The claw of our toy arm is worked by a small air cylinder that hangs beside an upright mast. I need the piece that joins the two.

Measure from the hole in the cylinder's head. The head's flat face and the mast's face are parallel, 10.2 mm apart. One friction pin enters from the head at height 0. Two enter from the mast, 10 and 20 mm higher on the same vertical line. All have studs 7 mm long, 0.09 mm oversize for 7.2 mm holes with an 8 mm mouth, 0.8 mm deep, and each pin holds about 40 N against pulling out.

When the claw closes on its stop, the cylinder pulls down with up to 32 N, along a line 20 mm from the joint at the mast. The cylinder's rod, guided below, keeps it from tipping. The piece should also be useful elsewhere in the kit, on its 10 mm grid. 50,000 a year.

Three holes in a row, 10 mm apart, answer all three pins, so this is a plain square bar of 29.8 × 9.8 × 9.8 mm. Its thickness fills the 10.2 mm gap with 0.2 mm to spare on each side.

Two pins at the mast are needed because the cylinder hangs off to one side. The pull makes 32 × 20 = 640 N mm, which tries to peel the bar's top off the mast. Pivoting on the lower edge, the upper pin sees about 19 N, half of what it holds. The head's single pin relies on the rod's guide to stop tipping.

All holes go right through and open alike at both faces, so the bar fits either way round. It is moulded in ABS in two plain halves, drafted 1° from the middle, with no slides. Small three-cornered pockets, 3.5 mm deep from both faces, take out the thick corners between the holes.

The part in build123d (millimetres):

```python
"""Rod 3. It lies along x: the hole for the cylinder's head is at the origin, +x runs up the mast, and +z points from the mast to the head, with z = 0 midway through the bar."""

import functools
import math
from build123d import *

PITCH, GAP = 10, 0.2  # GAP is the play between two layers
BAR = PITCH - GAP  # side of the bar's square section
HALF = BAR / 2
DRAFT = 1
SLOPE, HOLE_SLOPE, POLISHED_SLOPE = (math.tan(math.radians(a)) for a in (DRAFT, 0.8, 0.3))  # draft of walls and of holes; only HOLE_SLOPE is used here
HOLE = 7.2  # a plain bore, at its waist
MOUTH, MOUTH_DEPTH, LEAD_IN = 8, 0.8, 0.3  # recess for the pins' collars
POCKET_Y = 3.7  # pockets end this far from a rod's middle


def profile(*points):
    """A half section (radius, height) to revolve about z."""
    with BuildSketch(Plane.XZ) as section:
        Polygon(*points, align=None)
    return section.sketch


def turned(*points):
    with BuildPart() as body:
        revolve(profile(*points), Axis.Z)
    return body.part


def hole_r(depth):
    """Radius of a kit hole at a depth under its face."""
    return HOLE / 2 + (HALF - depth) * HOLE_SLOPE


HOLE_MOUTH = [(MOUTH / 2 + 0.18, -0.1), (MOUTH / 2 + 0.03, LEAD_IN), (MOUTH / 2, MOUTH_DEPTH), (hole_r(MOUTH_DEPTH), MOUTH_DEPTH)]


@functools.cache
def through_hole():
    upper = [(r, HALF - d) for r, d in HOLE_MOUTH]
    return turned((0, HALF + 0.1), *upper, (HOLE / 2, 0), *((r, -z) for r, z in upper[::-1]), (0, -HALF - 0.1))


@functools.cache
def web_pocket(depth):
    """The three-cornered pocket between two holes and the side wall, sunk from z = HALF."""
    with BuildPart() as pocket:
        with BuildSketch(Plane.XY.offset(HALF)):
            Polygon((0, 1.7), (1.6, POCKET_Y), (-1.6, POCKET_Y), align=None)
        extrude(amount=-depth, taper=1)
    return pocket.part


def pocket_places(between, faces=(0, 180)):
    """between: (x, y, direction of the row) for each gap between two holes."""
    return [Pos(x, y) * Rot(0, 0, way + side) * Rot(0, face, 0) for x, y, way in between for side in (0, 180) for face in faces]


def gaps(holes):
    return [((k + 0.5) * PITCH, 0, 0) for k in range(holes - 1)]


@functools.cache
def bar(cells):
    """A drafted bar whose first cell lies at the origin."""
    with BuildPart() as blank:
        with BuildSketch(), Locations(((cells - 1) * PITCH / 2, 0)):
            Rectangle((cells - 1) * PITCH + BAR, BAR)
        extrude(amount=HALF, both=True, taper=DRAFT)
    return blank.part


holes = 3
blank = bar(3)

with BuildPart() as rod:
    add(blank)
    with Locations([(k * PITCH, 0) for k in range(holes)]):
        add(through_hole(), mode=Mode.SUBTRACT)
    with Locations(pocket_places(gaps(holes))):
        add(web_pocket(3.5), mode=Mode.SUBTRACT)

result = rod.part
```
